Fixed half of a drone arm's folding joint. Datum: joint face x = 0, outboard positive; tube axis z = 0.

- Arm tube: 34.93 mm, ending at x = -24, crossed by a vertical M4 bolt at x = -38.
- Pivot: 5.96 mm pin, level across the arm, at x = -6, z = -25. The moving half's tongue is 14 mm wide, with a 0.5 mm washer each side.
- Latch: M5 post at x = -15, seated at z = 26; 3 mm stop dowel 8.5 mm from it at 135° from outboard; detent ball 10.5 mm outboard of it.
- Soft O-ring, 29 x 2.5 mm, in the joint face; three leads pass inside it.
- Folded, a 12.7 mm square bumper meets the underside at x = -25, z = -19, with 5 J if dropped.
- Lift: 50 N m, closing the faces above the pin.
- Spray, dust; 1,800 yearly.

Lift pushes the faces together and pulls on the pin. With contact at z = 15 the lever is 40 mm, so the pin pulls with 1,250 N. Two cheeks 14.4 mm thick share it. With 3 mm of metal in front of the pin, tear-out shear is only 7 MPa.

So many faces in exact relation suit one milled block of 6061; a casting would need most of them machined anyway.

- The fork is 15.2 mm wide, 0.2 mm more than tongue and washers.
- The sleeve is bored 35.05 mm, slit for 30 mm and pinched by two M3 screws in side ears.
- The ring's groove is 2.2 mm deep, which squeezes the cord by 12 %.
- A 24 mm bore passes the leads, chamfered at both ends against chafing.
- A pedestal gives the latch post 14 mm of thread.
- A flat 15 mm wide under the round sleeve receives the bumper squarely.

The part in CadQuery (millimetres):

```python
"""Inner hinge."""

from math import acos, atan2, cos, degrees, hypot, radians, sin
import cadquery as cq

CLEAR = {3: 3.4, 4: 4.5, 5: 5.5}  # clearance holes by screw size
LEAD = 0.5  # lead-in chamfer of the tube's bore
BLEND = 6.5  # between a sleeve and its ribs
SLIT = 1.5
PIVOT_X = -6
PIVOT_Z = -25
INNER_LEN, INNER_SEAT, INNER_BORE, INNER_R, INNER_FLAT, INNER_FLANGE = 64, -24, 35.05, 19.3, 19, 13
FLANGE_W = 44
FLANGE_SHOULDER = 15
PEDESTAL_W = 22
PEDESTAL_Z = 26
RIB_Z, EAR_L, EAR_OUT, EAR_SPOT, SLIT_DEPTH = 6, 10, 3, 6.6, 30
INNER_PINCH = (-47, 21)
CROSS_X = 38
WIRE_BORE, WIRE_EASE = 24, 1  # the leads slide over chamfers
RING_BORE, RING_CORD, RING_GROOVE = 29, 2.5, (3.4, 2.2)  # the shut joint squeezes a soft O-ring 29 x 2.5 by 12 %
FORK_W = 15.2
FORK_ROOF = -INNER_FLAT
CHEEK_FOOT = -30.7
ANVIL_W = 15
PIN_HOLE = 6
LATCH_X = -15
STOP_R = 8.5
STOP_ANGLE = 135
STOP_HOLE = (2.98, 7)
DETENT_R = 10.5
DIMPLE = (2.8, 1)


def both_sides(half):
    return half + [(-x, y) for x, y in reversed(half)]


def polar(r, angle):
    return r * cos(radians(angle)), r * sin(radians(angle))


def sleeve(x, length, r, flat, rib, rib_z, top=None):
    """A clamping sleeve across the arm: a round with side ribs, and a rib (width, height) above it."""
    plane = cq.Plane.named("YZ", (x, 0, 0))
    body = (
        cq.Workplane(plane).circle(r).extrude(length)
        .intersect(cq.Workplane(plane).rect(3 * r, 2 * flat).extrude(length))
        .union(cq.Workplane(plane).rect(2 * rib, 2 * rib_z).extrude(length))
    )
    if top:
        body = body.union(cq.Workplane(plane).center(0, top[1] / 2).rect(*top).extrude(length))
    return (
        body.edges("|X")
        .filter(lambda e: abs(hypot(e.Center().y, e.Center().z) - r) < 0.001 and abs(e.Center().z) < flat - 0.01)
        .fillet(BLEND)
    )


def flange(x, length, foot, neck, top):
    """Its shoulders slope up to a neck (half width, height)."""
    half = [(FLANGE_W / 2, foot), (FLANGE_W / 2, FLANGE_SHOULDER), neck, (neck[0], top)]
    return (
        cq.Workplane("YZ", origin=(x, 0, 0))
        .polyline(both_sides(half)).close().extrude(length)
        .edges("|X").filter(lambda e: abs(e.Center().z - neck[1]) < 0.01)
        .fillet(BLEND)
    )


def ear_plan(x0, x1, waist, pinch):
    """What stays of a sleeve's ribs, seen from above: a waist, and an ear for each pinch screw."""
    x, y = pinch
    flank = y + EAR_OUT - waist
    half = [(x0 - 20, waist), (x - EAR_L / 2 - 1.5 * flank, waist), (x - EAR_L / 2, y + EAR_OUT), (x + EAR_L / 2, y + EAR_OUT), (x + EAR_L / 2 + 1.5 * flank, waist), (x1 + 20, waist)]
    return (
        cq.Workplane("XY", origin=(0, 0, -40))
        .polyline([(px, -py) for px, py in half] + half[::-1]).close().extrude(80)
        .edges("|Z")
        .filter(lambda e: abs(abs(e.Center().y) - waist) < 0.01 and x0 - 19 < e.Center().x < x1 + 19)
        .fillet(BLEND)
    )


def turned(points):
    """A half section turned about X."""
    return cq.Workplane("XY").polyline(points).close().revolve(360, (0, 0, 0), (1, 0, 0))


def tube_seat(mouth, seat, bore):
    """A half section about X: the bore of a clamping sleeve, with its lead-in."""
    way = 1 if seat > mouth else -1
    return [(mouth, 0), (mouth, bore / 2 + LEAD), (mouth + way * LEAD, bore / 2), (seat, bore / 2), (seat, 0)]


def wire_way(start, end):
    """A half section about X: the leads' bore, chamfered at both ends."""
    r, mouth = WIRE_BORE / 2, WIRE_BORE / 2 + WIRE_EASE
    return [(start, 0), (start, mouth), (start + WIRE_EASE, r), (end - WIRE_EASE, r), (end, mouth), (end, 0)]


x, y = INNER_PINCH
flank = polar(INNER_R, degrees(atan2(-INNER_FLAT, ANVIL_W / 2) + acos(INNER_R / hypot(INNER_FLAT, ANVIL_W / 2))))
anvil = (
    cq.Workplane("YZ", origin=(-INNER_LEN, 0, 0))
    .polyline(both_sides([(ANVIL_W / 2, -INNER_FLAT), flank])).close()
    .extrude(INNER_LEN - INNER_FLANGE)
)
body = (
    sleeve(-INNER_LEN, INNER_LEN + INNER_SEAT, INNER_R, INNER_FLAT, y + EAR_OUT, RIB_Z)
    .union(sleeve(INNER_SEAT, -INNER_SEAT - INNER_FLANGE, INNER_R, INNER_FLAT, y + EAR_OUT, RIB_Z, (PEDESTAL_W, PEDESTAL_Z)))
    .union(anvil)
    .union(flange(-INNER_FLANGE, INNER_FLANGE, CHEEK_FOOT, (PEDESTAL_W / 2, 22), PEDESTAL_Z))
)
body = body.faces("<Z").edges("|Y").fillet(-PIVOT_X)
body = body.intersect(ear_plan(-INNER_LEN, 0, FLANGE_W / 2, INNER_PINCH))
body = body.cut(turned(tube_seat(-INNER_LEN, INNER_SEAT, INNER_BORE)))
body = body.cut(turned(wire_way(INNER_SEAT, 0)))

# groove of the damping ring
body = body.cut(
    cq.Workplane("YZ")
    .circle((RING_BORE + RING_CORD + RING_GROOVE[0]) / 2)
    .circle((RING_BORE + RING_CORD - RING_GROOVE[0]) / 2)
    .extrude(-RING_GROOVE[1])
)

body = body.cut(cq.Workplane("XY", origin=(0, 0, FORK_ROOF)).rect(3 * INNER_FLANGE, FORK_W).extrude(-20))
body = body.cut(
    cq.Workplane("XZ", origin=(PIVOT_X, 0, PIVOT_Z)).circle(PIN_HOLE / 2).extrude(FLANGE_W, both=True)
)
body = body.cut(cq.Workplane("XY", origin=(-INNER_LEN, 0, 0)).box(2 * SLIT_DEPTH, 60, SLIT))

ears = cq.Workplane("XY", origin=(0, 0, RIB_Z))
body = body.cut(ears.pushPoints([(x, y), (x, -y)]).circle(EAR_SPOT / 2).extrude(20))
body = (
    body.copyWorkplane(ears)
    .pushPoints([(x, y), (x, -y)])
    .cboreHole(3, CLEAR[3], RIB_Z, 3 * RIB_Z)
)

body = body.cut(cq.Workplane("XY", origin=(-CROSS_X, 0, 0)).circle(CLEAR[4] / 2).extrude(40, both=True))

latch = cq.Workplane("XY", origin=(LATCH_X, 0, PEDESTAL_Z))
body = body.cut(latch.circle(2.5).extrude(-PEDESTAL_Z))
for spot, (d, depth) in ((polar(STOP_R, STOP_ANGLE), STOP_HOLE), ((DETENT_R, 0), DIMPLE)):
    body = body.cut(latch.pushPoints([spot]).circle(d / 2).extrude(-depth))

result = body
```
